You'll be designing the front end of a small motor: it holds the front bearing and joins the motor's shell to a front plate. Depths run rearwards from the face that meets the plate.

The plate has a 16.0 recess, 1.6 deep, and three M3 screws on a 22 circle at 90, 210 and 330 degrees, which reach 4.1 in. An O-ring presses on your face between 26.6 and 29.6 diameter.

The shell is 32 outside and 31 inside. Its edge lies at depth 1, with a tongue 3 wide and 0.9 long at 0 degrees, and it must stay on for good.

The bearing is 13 × 4, at depth 0 to 4, and its outer ring reaches in to 10.4. Ahead of it turns a ring 9 across. The bearing carries 65 N sideways and 50 N rearwards, and must not shift either way. Peak torque is 0.15 N m. Quantity: 3,000 a year.

Bearing seat, pilot and spigot have to run true to each other, so they are turned in one chucking, from 304 bar. The pilot is 15.97 across and 1.5 high, for the 16.0 recess.

The bearing's seat is 13.004. In front, a lip with a 10.6 bore stops the outer ring and clears the turning 9 mm ring. Behind, a thin rim stands 0.8 proud and is rolled over the bearing once it is in, down to 12 diameter and 0.4 thick. Under 50 N it sees 50 / (π × 13 × 0.4) = 3 MPa in shear, and no circlip groove is needed.

The spigot is 31.025, a light press in the shell, with a groove 1 wide and 0.3 deep into which the shell is crimped. The rim's notch is 3.05 wide for the tongue. It ends at radius 14.9, just outside the O-ring's track. Three M3 threads go through the full 4 mm.

The model, in CadQuery:

```python
"""Motor flange, drawn with its rim rolled over. z = 0 on the rear face and z runs forwards: the face that meets the plate is at z = 4, so depth is 4 - z."""

import math
import cadquery as cq

AXIS_Z = 30.4
EDGE = 0.3
LEAD_IN = 0.3
M3 = 3
PILOT_D, PILOT_H, PILOT_PLAY = 16, 1.5, 0.03
BOLT_CIRCLE = 22
MOTOR_SCREW_TURN = 90
CAN_D = 32
CAN_T = 0.5
RIM_T, FLANGE_T, FLANGE_LIP_D = 1, 4, 10.6
ROLL_D, ROLL_H, ROLLED_D, ROLLED_T = 14.2, 0.8, 12, 0.4  # a thin rim that is rolled over the front bearing
CAN_BORE = CAN_D - 2 * CAN_T
TONGUE_W = 3
NOTCH_R = 0.75
KEY_PLAY, KEYWAY_FLOOR = 0.05, 14.9
CRIMP_AT, CRIMP_W, CRIMP_DEPTH = 1.2, 1, 0.3  # the groove in the flange's spigot
PRESS = 0.025
BEARING_D = 13
BEARING_W = 4
FIXED_SEAT_D = BEARING_D + 0.004


def polar(radius, angle, y=0, z=0):
    return y + radius * math.cos(math.radians(angle)), z + radius * math.sin(math.radians(angle))


def turned(*points):
    """The half section, in radius and length, of a round piece."""
    return cq.Workplane("XZ").polyline(points).close()


MOTOR_SCREWS = [polar(BOLT_CIRCLE / 2, MOTOR_SCREW_TURN + 120 * k, 0, AXIS_Z) for k in range(3)]


def flange_outline():
    """Radius and length, from the inner face round the outside to the pilot's end."""
    spigot, pilot, top = (CAN_BORE + PRESS) / 2, (PILOT_D - PILOT_PLAY) / 2, FLANGE_T + PILOT_H
    return [(spigot - LEAD_IN, 0), (spigot, 0.5), (spigot, FLANGE_T - RIM_T), (CAN_D / 2, FLANGE_T - RIM_T), (CAN_D / 2, FLANGE_T - EDGE),
            (CAN_D / 2 - EDGE, FLANGE_T), (pilot, FLANGE_T), (pilot, top - LEAD_IN), (pilot - LEAD_IN, top)]


FLANGE_HOLES = [(y, z - AXIS_Z) for y, z in MOTOR_SCREWS]
rolled = True

seat, lip = FIXED_SEAT_D / 2, FLANGE_LIP_D / 2
rim = ([(seat, 0), (ROLLED_D / 2, 0), (ROLLED_D / 2, -ROLLED_T), (ROLL_D / 2, -ROLLED_T)] if rolled else
       [(seat, LEAD_IN - ROLL_H), (seat + LEAD_IN, -ROLL_H), (ROLL_D / 2, -ROLL_H)])

crimp = (
    cq.Workplane("XY", origin=(0, 0, CRIMP_AT))
    .circle(CAN_D / 2)
    .circle(CAN_BORE / 2 - CRIMP_DEPTH)
    .extrude(CRIMP_W)
)
keyway = (
    cq.Workplane("XY", origin=(KEYWAY_FLOOR, 0, FLANGE_T - RIM_T))
    .box(4, TONGUE_W + KEY_PLAY, RIM_T, centered=(False, True, False))
    .edges("|Z")
    .fillet(NOTCH_R)
)
screw_holes = cq.Workplane("XY").pushPoints(FLANGE_HOLES).circle(M3 / 2).extrude(FLANGE_T)

flange = (
    turned(*flange_outline(), (lip, FLANGE_T + PILOT_H), (lip, BEARING_W), (seat, BEARING_W), *rim, (ROLL_D / 2, 0))
    .revolve(360, (0, 0, 0), (0, 1, 0))
    .cut(crimp)
    .cut(keyway)
    .cut(screw_holes)
)

result = flange
```
